- Needed: 10 million a year, to close a rigid polypropylene sample tube by hand and stay attached when open, swung clear of the mouth.
- Heights are measured down from the tube's rim. Bore: 9.05 mm at the rim, 8.65 mm from 1.4 to 2.9.
- Neck: 10.2 mm. Thread 11.25 mm, pitch 2, one right-hand start, crest 0.45 wide, 15° load flank below, 40° above; its top end is at 1.1. Closes in 1.25 turns.
- Flange: 13 mm, top at 6.9.
- Groove for attachment: 10.1 mm diameter, from 8.5 to 9.4, between a 12.1 mm shoulder above and a 10.9 mm bead below. The shoulder presses whatever lies there onto an 11.0 mm hole's edge with 425 N.
- Room: 4 mm above the rim, 15 mm diameter, and 14 mm from the axis on one side.
- 2 bar inside; 500 N mm closing; 10 N pull; 20 openings; -90 to 100 °C.
- The top takes an optional colour marker.

Staying attached through 1.25 turns calls for a swivel, so cap, strap and ring are one moulding and the ring turns in the groove. High-density polyethylene is soft enough to seal on polypropylene and stays tough in the cold.

A lip 2.5 mm long carries an 8.8 mm band, squeezed by 0.15 mm in the bore, so the seal does not depend on torque. The roof inside it is 1.2 mm thick for the 2 bar.

The inside thread has a 10.45 mm crest and runs up into the roof, so that its core can unscrew.

The ring has a 10.3 mm bore and is 0.7 mm thick. It snaps over the bead with 6% stretch and bears 425 N on 20 mm², or 21 MPa.

The strap is moulded flat, 2 mm wide, and thins to 0.35 mm for the fold, where bending strains it by 10%. At 10 N it sees 14 MPa.

Fluted sides give grip, and a beaded recess on top takes a colour disc.

CAD program (CadQuery, mm):

```python
"""Cap. The cap with its strap and ring: folded as on the tube, or flat as it leaves the mould.

z = 0 is the cap's lower edge and z points up; the tube's rim lands at z = 5.8.
TUBE_L, THREAD_Z, CAP_Z, RING_Z and BEND_Z are heights above the tube's tip, which is 44 mm below its rim.
"""

from math import cos, pi, radians, sin, tan
import cadquery as cq

TUBE_L = 44
SEAT_D = 10.1
STEP_D = 12.1
NECK_D = 10.2
ROOT_R = 0.2
THREAD_D, PITCH, TURNS = 11.25, 2, 1.25
THREAD_Z, THREAD_START, THREAD_TURNS = 36.4, 180, 3.25  # the neck's ridge grows out of the flange
CAP_TURNS = 2.2  # the cap's ridge runs up into the roof, so that its core can unscrew
CREST_W, LOAD_FLANK, BACK_FLANK, FLANK_PLAY, FOOT = 0.45, 15, 40, 0.02, 0.1
RUN_OUT_R = 1.5
CAP_RUN_OUT = 40
RUN_OUT_TURNS = 0.07
THREAD_PLAY = 0.25  # on the diameter, over both crests
CAP_CREST_D, CHANNEL_D = NECK_D + THREAD_PLAY, THREAD_D + THREAD_PLAY
CAP_Z, CAP_H = 38.2, 8.4
EDGE_D, EDGE_H = 12.5, 0.7
RIBS, RIB_D, RIB_TOP_D, RIB_TOP, RIB_END = 52, 13.25, 13, 6.9, 0.45  # RIBS counts the places under the lands too
FLUTE_R, FLUTE_TOP_R = 0.2, 0.28
LAND_FLUTES = 4  # flutes left out at each plain land
TOP_D, RIM_R = 12.6, 0.3
RECESS_D, RECESS_H = 11.35, 1.6
RIM_BORE_D, RIM_H = 11.2, 0.5  # bead inside the rim, for a colour disc
SKIRT_BORE_D, LEAD_D, LEAD_H = 11.6, 12, 0.5  # the skirt's bore and its lead-in
ROOF_D, ROOF_CHAMFER = 10.7, 0.35  # where the tube's rim lands
ROOF_PAD = 0.2  # the roof is thicker inside the lip, where the pressure bears
LIP_L, LIP_BORE_D, LIP_D = 2.5, 7.3, 8.55
SEAL_D, SEAL_DEPTH, SEAL_W = 8.8, 2.1, 0.4  # the lip's band is 0.15 over the bore
DRAFT = 1
ROOF_Z = TUBE_L - CAP_Z
RING_D, RING_T, RING_Z = 12.7, 0.7, 34.7
RING_BORE_D, RING_LEAD = SEAT_D + 0.2, 0.2  # the bead catches it by 0.3 a side
STRAP_W, FLARE = 2, 30  # the strap flares into skirt and ring
STRAP_T = 0.35  # both legs taper to this, and the whole fold keeps it
ROOT_X, BEND_X, BEND_Z, BEND_R = 6.9, 10.25, 36.85, 1.85  # BEND_R is the outside of the fold
PAD_D, PAD_TOP_D, PAD_ANGLE = 1.2, 0.9, 72  # two ejector pads inside the fold break up a thin wall too long to mould
MID_R = BEND_R - STRAP_T / 2
FLAT_SPAN = 2 * BEND_X + pi * MID_R  # cap's axis to ring's axis, as moulded


def corner(d, z):
    """Selects the corner of a half section that lies at the given diameter and height."""
    return cq.selectors.NearestToPointSelector((d / 2, z, 0))


def ridge(crest_d, root_d, turns, run_out):
    """A thread ridge, load flank down, that starts on +X at z = 0 and at its top runs out into the wall."""
    out = 1 if crest_d > root_d else -1
    foot_r, high = root_d / 2 - out * FOOT, abs(crest_d - root_d) / 2 + FOOT
    helix = cq.Wire.makeHelix(PITCH, PITCH * turns, crest_d / 2)
    thread = (
        cq.Workplane("XZ")
        .polyline([
            (crest_d / 2, -CREST_W / 2),
            (crest_d / 2, CREST_W / 2),
            (foot_r, CREST_W / 2 + high * tan(radians(BACK_FLANK))),
            (foot_r, -CREST_W / 2 - high * tan(radians(LOAD_FLANK))),
        ])
        .close()
        .sweep(helix, isFrenet=True)
    )
    pivot_r, angle = root_d / 2 - out * RUN_OUT_R, radians(360 * turns)
    pivot = cq.Vector(pivot_r * cos(angle), pivot_r * sin(angle), 0)
    end = thread.faces("%PLANE").faces(">Z").val()
    return thread.union(cq.Workplane(obj=cq.Solid.revolve(end, run_out, pivot, pivot + cq.Vector(0, 0, out))))


def root():
    """The strap's flared root, sunk into the wall of skirt or ring."""
    half = STRAP_W / 2 + ROOT_X * tan(radians(FLARE))
    return (
        cq.Workplane("XY")
        .polyline([(-ROOT_X, STRAP_W / 2), (-ROOT_X, -STRAP_W / 2), (0, -half), (0, half)])
        .close()
        .extrude(RING_T)
        .cut(cq.Workplane("XY").circle((LEAD_D + STEP_D) / 4).extrude(RING_T))
    )


def ring():
    """The tether's ring, bevelled inside and outside on the side that faces the flange."""
    return (
        cq.Workplane("XZ")
        .polyline([
            (RING_BORE_D / 2, 0), (RING_D / 2, 0), (RING_D / 2, RING_T / 2), (STEP_D / 2, RING_T),
            (RING_BORE_D / 2 + RING_LEAD, RING_T), (RING_BORE_D / 2, RING_T - RING_LEAD),
        ])
        .close()
        .revolve(360, (0, 0), (0, 1))
        .union(root())
    )


def strap(folded):
    """The strap from root to root: two tapered legs, and between them the thin stretch that makes the fold."""
    bend_x, bend_z, ring_z = -BEND_X, BEND_Z - CAP_Z, RING_Z - CAP_Z
    if folded:
        inner_r = BEND_R - STRAP_T
        profile = (
            cq.Workplane("XZ")
            .moveTo(-ROOT_X, RING_T)
            .lineTo(-ROOT_X, 0)
            .lineTo(bend_x, bend_z + inner_r)
            .threePointArc((bend_x - inner_r, bend_z), (bend_x, bend_z - inner_r))
            .lineTo(-ROOT_X, ring_z + RING_T)
            .lineTo(-ROOT_X, ring_z)
            .lineTo(bend_x, bend_z - BEND_R)
            .threePointArc((bend_x - BEND_R, bend_z), (bend_x, bend_z + BEND_R))
            .close()
        )
    else:
        leg = [(-ROOT_X, RING_T), (-ROOT_X, 0), (-BEND_X, RING_T - STRAP_T)]
        profile = cq.Workplane("XZ").polyline(leg + [(-FLAT_SPAN - x, z) for x, z in reversed(leg)]).close()
    band = profile.extrude(STRAP_W / 2, both=True)
    for angle in (radians(PAD_ANGLE), -radians(PAD_ANGLE)):
        if folded:
            inward = cq.Vector(cos(angle), 0, -sin(angle))
            base = cq.Vector(bend_x, 0, bend_z) - inward * MID_R
        else:
            inward = cq.Vector(0, 0, -1)
            base = cq.Vector(MID_R * angle - FLAT_SPAN / 2, 0, RING_T - STRAP_T / 2)
        pad = cq.Solid.makeCone(PAD_D / 2, PAD_TOP_D / 2, RING_T - STRAP_T / 2, base, inward)
        band = band.union(cq.Workplane(obj=pad))
    return band


folded = True

lean = tan(radians(DRAFT))
floor_z, pad_z, seal_z = CAP_H - RECESS_H, ROOF_Z - ROOF_PAD, ROOF_Z - SEAL_DEPTH
section = (
    cq.Sketch()
    .polygon([
        (LEAD_D / 2, 0), (EDGE_D / 2, 0), (RIB_D / 2, EDGE_H), (RIB_TOP_D / 2, RIB_TOP),  # skirt
        (TOP_D / 2, RIB_TOP + RIB_END), (TOP_D / 2 - (CAP_H - RIB_TOP) * lean, CAP_H),  # smooth band
        (RIM_BORE_D / 2, CAP_H), (RIM_BORE_D / 2, CAP_H - RIM_H), (RECESS_D / 2, CAP_H - RIM_H - ROOT_R),  # rim
        (RECESS_D / 2, floor_z), (0, floor_z), (0, pad_z),  # recess, roof
        (LIP_BORE_D / 2, pad_z), (LIP_BORE_D / 2 + LIP_L * lean, ROOF_Z - LIP_L), (LIP_D / 2, ROOF_Z - LIP_L),  # lip
        (SEAL_D / 2, seal_z), (SEAL_D / 2, seal_z + SEAL_W), (LIP_D / 2, seal_z + 2 * SEAL_W),  # sealing band
        (LIP_D / 2, ROOF_Z), (ROOF_D / 2, ROOF_Z), (CHANNEL_D / 2, ROOF_Z - ROOF_CHAMFER),  # channel
        (SKIRT_BORE_D / 2, LEAD_H), (LEAD_D / 2, 0),
    ])
    .vertices(corner(TOP_D, CAP_H))
    .fillet(RIM_R)
    .reset()
    .vertices(corner(RECESS_D, floor_z) + corner(LIP_BORE_D, pad_z) + corner(LIP_D, ROOF_Z))
    .fillet(ROOT_R)
    .reset()
)
cap = cq.Workplane("XZ").placeSketch(section).revolve(360, (0, 0), (0, 1))

# Inside thread: it winds down from the roof, and bears under the top turns of the neck's ridge
top = THREAD_TURNS + RUN_OUT_TURNS - TURNS + CAP_TURNS
under = CREST_W + (THREAD_D - CAP_CREST_D) / 2 * tan(radians(LOAD_FLANK)) + FLANK_PLAY
cap = cap.union(
    ridge(CAP_CREST_D, CHANNEL_D, CAP_TURNS, CAP_RUN_OUT)
    .rotate((0, 0, 0), (1, 0, 0), 180)
    .rotate((0, 0, 0), (0, 0, 1), THREAD_START + 360 * top)
    .translate((0, 0, THREAD_Z + top * PITCH - under - CAP_Z))
)

# Flutes between the grip ribs, from each plain land round to the other
step = 360 / RIBS
flute = cq.Solid.makeCone(FLUTE_R, FLUTE_TOP_R, CAP_H - EDGE_H, cq.Vector(0, 0, EDGE_H))
for land in (90, 270):
    cap = cap.cut(
        cq.Workplane("XY")
        .polarArray(RIB_D / 2, land + (LAND_FLUTES + 1) / 2 * step, step, RIBS // 2 - LAND_FLUTES, fill=False)
        .eachpoint(lambda loc: flute.moved(loc), True)
    )

# Tether
cap = cap.union(root()).union(strap(folded))
if folded:
    hoop = ring().translate((0, 0, RING_Z - CAP_Z))
else:
    hoop = ring().rotate((0, 0, 0), (0, 1, 0), 180).translate((-FLAT_SPAN, 0, RING_T))

result = cap.union(hoop)
```
